Spray from the wheels must stay out of the hollow foot of a vehicle-mounted robot arm, which a flat plate closes from below. This part seals that joint.

- The foot has a 102 mm bore. Round it runs a step, 109 mm in outer diameter and 1.35 mm deep.
- The plate is screwed up metal to metal against the face outside that step, so the step's depth is all the height there is.
- Four screws on a 114 mm circle lie outside the seal.
- IP54, outdoors; the plate comes off now and then for service.
- 1,000 a year.

The plate stops on metal, so the seal's squeeze depends only on its own thickness. A solid rubber ring would need high force from four small screws to give by a third. Closed-cell foam does so easily and takes up unevenness in the casting.

The sheet is 2 mm thick and closes to 1.35 mm, a squeeze of 32%. The ring is 108.6 mm outside, which leaves 0.2 mm all round in the 109 mm step, and 102 mm inside, flush with the bore. That makes a sealing face 3.3 mm wide. A plain flat ring needs only a steel-rule die.

The model, in OpenSCAD:

```openscad
// Foot gasket.

$fn = 192;

FOOT_BORE = 102;
COVER_SEAL = 109;
GASKET_T = 2;

eps = 0.01;

outer = COVER_SEAL - 0.4;
bore = FOOT_BORE;
height = GASKET_T;

difference() {
    cylinder(d = outer, h = height);
    translate([0, 0, -eps])
        cylinder(d = bore, h = height + 2 * eps);
}
```
